This hub links a servo motor's plain 14 h6 shaft, 30 mm long, to the sun gear of a reducer. It passes 3.8 N·m at the peak and reaches 5,000 rpm. Heights start at the motor face. A separate clamping collar, 16 mm in bore and 9 mm wide, with a 1 mm chamfer at the motor end of its bore, squeezes the hub from 3.5 mm up and must not fall off while slack. A ball bearing, 17 × 30 × 7 mm, sits at 14.5 mm and is kept on by a 1.2 mm snap ring. The sun's splined tail has twelve teeth, 5.42 mm over the tips and 4.2 mm long, and starts at 31 mm. Round the hub turns a carrier with a 17 mm bore from 25 to 33 mm and a 10 mm bore up to 35.3 mm, where washers reach to 3.7 mm from the axis. We need 20,000 a year.

The clamped end must spring and the bearing seat must stay true, so I use 42CrMo4 tempered to 30 HRC, turned from bar.

Two saw cuts, 1 mm wide and 10 mm long, leave four fingers about 1 mm thick. They close easily on the shaft, and a relief at their roots keeps the collar off the stiff part. A bead of 16.1 mm at the mouth snaps through the collar's 16 mm bore and holds it on.

The shaft's bore is 14.025 mm, because the bearing's press closes it slightly. It ends at 31 mm, 1 mm beyond the motor shaft. The bearing stops against a 20 mm flange, and its seat is ground.

Ahead of the snap ring the hub narrows to 16.2 mm, then to a 9 mm nose, to clear both carrier bores. The nose is broached for the sun's tail, which is pressed in. It ends just short of the washers, and a 1.2 mm chamfer there keeps it clear of them.

The model, in build123d:

```python
"""Input hub. Heights start at its mouth, which lies 3.5 mm above the motor face; only names that end in _Z count from that face."""

from math import acos, cos, degrees, pi, radians, sin, tan
from build123d import *

SEAT_FIT = 0.01  # m5 journals and H7 housings lie this far over size
SLEEVE_PLAY = 0.03  # of the open collar on the hub
PRESS = 0.02  # off the width of each tooth gap in the spline, for the press fit
EDGE = 0.2
LEAD_IN = 0.3
RELIEF_WIDTH, RELIEF_DEPTH = 1.1, 0.2  # run-out of the grinding wheel
INPUT_BORE, INPUT_OUTSIDE, INPUT_WIDTH = INPUT_BEARING = 17, 30, 7  # 6903, sealed
MODULE, PRESSURE_ANGLE = 0.4, 20
SUN_TEETH = 12
SUN_SHIFT = 0.6
THINNING = 0.015  # off each tooth
MOTOR_SHAFT_D, MOTOR_SHAFT_LENGTH = 14, 30
HUB_BORE_D = MOTOR_SHAFT_D + 0.025  # F7, so that the motor's h6 shaft still slides in where the input bearing squeezes the hub
INPUT_BEARING_Z = 14.5
GROOVE_WIDTH = 1.3
HUB_GROOVE_D = 16.2
GROOVE_Z = INPUT_BEARING_Z + INPUT_WIDTH
HUB_Z, HUB_LENGTH, HUB_FLOOR = 3.5, 31.7, 1.5
SHAFT_END_ROOM = 1  # beyond a motor shaft of nominal length
SLEEVE_D, HUB_FLANGE_D, HUB_WAIST_D, NOSE_D, HUB_LAND = 16, 20, 16.2, 9, 1.8
NOSE_CHAMFER = 1.2  # clears the thrust washers and eases the grip where the sun leaves the hub
SLIT_WIDTH, SLIT_LENGTH, SLIT_ANGLES = 1, 10, (0, 90)  # two saw cuts leave four fingers
SLEEVE_NECK = 2.5  # the collar stays off the fingers' roots
BEAD_D, BEAD_RAMP, BEAD_CREST, BEAD_FOOT = 16.1, 0.5, 0.7, 0.9  # the fingers spring through the collar, and their bead keeps it on when it is slack
COLLAR_D = 30
COLLAR_WIDTH = 9
CLAMP_ANGLE = 8  # the spline is turned back so far from the saw cuts
SPLINE_D, SPLINE_BORE = 5.4, 4.5  # the sun's own teeth, topped; retaining compound fills the roots and keeps grease from the motor
HUB_SHOULDER = INPUT_BEARING_Z - HUB_Z
HUB_GROOVE = GROOVE_Z - HUB_Z
HUB_WAIST = HUB_GROOVE + GROOVE_WIDTH + HUB_LAND
HUB_DEPTH = MOTOR_SHAFT_LENGTH + SHAFT_END_ROOM - HUB_Z
HUB_REAR = [
    (SLEEVE_D - EDGE, 0), (BEAD_D, BEAD_RAMP), (BEAD_D, BEAD_CREST), (SLEEVE_D - SLEEVE_PLAY, BEAD_FOOT),
    (SLEEVE_D - SLEEVE_PLAY, COLLAR_WIDTH), (HUB_FLANGE_D, COLLAR_WIDTH, EDGE)]
HUB_FRONT = [
    (HUB_FLANGE_D, HUB_SHOULDER, EDGE), (INPUT_BORE + SEAT_FIT, HUB_SHOULDER), (INPUT_BORE + SEAT_FIT, HUB_WAIST - LEAD_IN),
    (HUB_WAIST_D, HUB_WAIST + LEAD_IN), (HUB_WAIST_D, HUB_DEPTH + HUB_FLOOR, LEAD_IN),
    (NOSE_D, HUB_DEPTH + HUB_FLOOR), (NOSE_D, HUB_LENGTH, NOSE_CHAMFER)]
HUB_BORE = [(HUB_BORE_D, 0, LEAD_IN), (HUB_BORE_D, HUB_DEPTH)]
HUB_NOSE_BORE = [(SPLINE_BORE, HUB_DEPTH), (SPLINE_BORE, HUB_LENGTH, LEAD_IN)]
ON_BASE = (Align.CENTER, Align.CENTER, Align.MIN)


def polar(radius, angle):
    return radius * cos(radians(angle)), radius * sin(radians(angle))


def chamfered(corners):
    """The (radius, height) points of a turned outline, with its chamfers cut."""
    at = [Vector(corner[0] / 2, corner[1]) for corner in corners]
    points = []
    for k, corner in enumerate(corners):
        beside = (at[k - 1], at[(k + 1) % len(at)])
        points += [at[k] + (other - at[k]).normalized() * corner[2] for other in beside] if len(corner) > 2 else [at[k]]
    return [(point.X, point.Y) for point in points]


def half_section(outside, inside=None):
    """The sketch that is revolved about Z: what lies between two turned outlines, or between one and the axis."""
    inside = inside or [(0, outside[0][1]), (0, outside[-1][1])]
    with BuildSketch(Plane.XZ) as section:
        with BuildLine():
            Polyline(chamfered(outside + inside[::-1]), close=True)
        make_face()
    return section.sketch


def tooth_flanks(teeth, shift, thinning, root_d, tip_d, turned=0, steps=5):
    """For each tooth, points up one involute flank and down the other. The first tooth points along X, less 'turned'."""
    pressure = radians(PRESSURE_ANGLE)
    base = MODULE * teeth / 2 * cos(pressure)
    at_base = (pi / 2 + 2 * shift * tan(pressure) - thinning / MODULE) / teeth + tan(pressure) - pressure
    flank = []
    for step in range(steps + 1):
        radius = (root_d + (tip_d - root_d) * step / steps) / 2
        roll = acos(min(base / radius, 1))
        flank.append((radius, degrees(at_base - tan(roll) + roll)))
    middles = [360 * k / teeth - turned for k in range(teeth)]
    return [([polar(r, middle - a) for r, a in flank], [polar(r, middle + a) for r, a in flank[::-1]]) for middle in middles]


def crown(up, down, radius=None):
    """The arc that joins two flanks at their outer ends: about the axis, or of the radius given."""
    return RadiusArc(up[-1], down[0], -(radius or Vector(up[-1]).length))


def toothed(flanks, curve=Spline, crown_radius=None):
    """The sketch of a toothed outline."""
    with BuildSketch() as outline:
        with BuildLine():
            for (up, down), (following, _) in zip(flanks, flanks[1:] + flanks[:1]):
                curve(up)
                add(crown(up, down, crown_radius))
                curve(down)
                RadiusArc(down[-1], following[0], -Vector(up[0]).length)
        make_face()
    return outline.sketch


PAST_BLANK = 0.1
SPLINE_GAPS = tooth_flanks(SUN_TEETH, SUN_SHIFT, THINNING + PRESS, SPLINE_BORE - PAST_BLANK, SPLINE_D, CLAMP_ANGLE)


def groove(floor_d, open_d, start, width):
    """The half section of a ring groove."""
    small, large = sorted((floor_d, open_d))
    return half_section([(large, start), (large, start + width)], [(small, start), (small, start + width)])


with BuildPart() as hub:
    revolve(half_section(HUB_REAR + HUB_FRONT, HUB_BORE + HUB_NOSE_BORE), Axis.Z)
    revolve(groove(INPUT_BORE - 2 * RELIEF_DEPTH, COLLAR_D, HUB_SHOULDER, RELIEF_WIDTH), Axis.Z, mode=Mode.SUBTRACT)
    revolve(groove(HUB_GROOVE_D, COLLAR_D, HUB_GROOVE, GROOVE_WIDTH), Axis.Z, mode=Mode.SUBTRACT)
    extrude(toothed(SPLINE_GAPS), amount=HUB_LENGTH, mode=Mode.SUBTRACT)
    # The clamping fingers
    revolve(groove(SLEEVE_D - 2 * RELIEF_DEPTH, COLLAR_D, COLLAR_WIDTH - SLEEVE_NECK, SLEEVE_NECK), Axis.Z, mode=Mode.SUBTRACT)
    for angle in SLIT_ANGLES:
        Box(COLLAR_D, SLIT_WIDTH, SLIT_LENGTH, rotation=(0, 0, angle), align=ON_BASE, mode=Mode.SUBTRACT)

result = hub.part
```
